A 15.7 kg motor hangs sideways from the wall of a mixing bowl, and I don't want the bowl to carry it alone. Please design a support from the cabinet's side to the motor's flange ring.

Datum: the cabinet's outer face, midway between two M8 bolts 100 mm apart on a level line. The ring's flange offers its back face, parallel to the cabinet, 83 mm out. Its axis is 151.6 mm up. The two lower M10 flange bolts are 58.3 mm either side of that axis and 58.3 mm below it. Behind the flange the ring has a neck of 100 mm diameter, which must stay clear.

If the bowl's joint acts as a hinge, the support takes 510 N downward at the flange, and twice that when the machine is rolled over a sill. It stands outside and is hosed down. Quantity: 30 a year.

Two parallel faces, 83 mm apart and at different heights, call for a plate with two bends. It is laser cut from 4.76 mm 304 and cranked: one leg on the cabinet, a shelf outward, and one leg up behind the flange.

The load acts 78 mm from the lower leg, plate middle to plate middle, so the moment is 510 × 78 = 40 N m. The weakest section runs through the lower bolt holes: 152 mm of width less two 9 mm holes leaves 134 mm, with a modulus of 134 × 4.76²/6 = 506 mm³. That is 79 MPa at rest and 158 MPa in a jolt, below the 210 MPa at which 304 yields.

The upper leg has a round notch of 56 mm radius, 6 mm clear of the neck. Holes of 11 and 9 mm give the M10 and M8 bolts 1 mm of play, which takes up welding errors between bowl and cabinet, but only up, down and sideways. As drawn, the plate fills the 83 mm exactly, so a narrower gap would make it push on the bowl. Before it is made, the crank must come down to 82 mm over its outer faces; stainless shims between upper leg and flange then fill what is left. Tumbling takes off the sharp edges.

The model, in FreeCAD:

```python
"""Chopper stay. Steadies the chopper motor, which hangs on the bowl's wall; the origin is on the cabinet's outer face, midway between the two M8 bolts."""

import math

import FreeCAD as App
import Part
from FreeCAD import Vector

SKIN = 1.9
PLATE_5 = 4.76
PLATE_13 = 12.7
WIDTH = 880
DECK_Z = 820
TUBE = 40
PLATE_TOP = DECK_Z - SKIN
PLATE_UNDER = PLATE_TOP - PLATE_13
UPPER_Z = PLATE_UNDER - TUBE / 2
BOWL_Y = 740
CHOPPER_Z = 937
RING_FACE = 235
RING_FLANGE = 12
SMALL_PCD = 165
STAY_BOLTS = 100
FAR = Vector(0, 1, 0)


def round_edges(shape, r, *places):
    """Rounds the edges along x that run through the given (y, z) places."""
    centres = [Vector(0, y, z) for y, z in places]
    edges = [e for e in shape.Edges if any(e.CenterOfMass.isEqual(c, 1e-3) for c in centres)]
    return shape.makeFillet(r, edges)


def drill(shape, d, depth, *places):
    return shape.cut([Part.makeCylinder(d / 2, depth, Vector(*p), FAR) for p in places])


out, axis = BOWL_Y + RING_FACE - RING_FLANGE - WIDTH - PLATE_5, CHOPPER_Z - UPPER_Z
side = SMALL_PCD / 2 * math.cos(math.radians(45))
top = axis - side + 15

section = [
    (out, top),
    (out, 34),
    (0, 34),
    (0, -20),
    (PLATE_5, -20),
    (PLATE_5, 34 - PLATE_5),
    (out + PLATE_5, 34 - PLATE_5),
    (out + PLATE_5, top),
]
points = [Vector(-76, y, z) for y, z in section]
part = Part.Face(Part.makePolygon(points + points[:1])).extrude(Vector(152, 0, 0))

# Inside and outside of the two bends
part = round_edges(part, 6, (out, 34), (PLATE_5, 34 - PLATE_5))
part = round_edges(part, 6 + PLATE_5, (0, 34), (out + PLATE_5, 34 - PLATE_5))

part = drill(part, 112, 100, (0, 0, axis))
part = drill(part, 11, 100, *[(k * side, 0, axis - side) for k in (-1, 1)])
part = drill(part, 9, PLATE_5, *[(k * STAY_BOLTS / 2, 0, 0) for k in (-1, 1)])

result = part
Part.show(result)
```
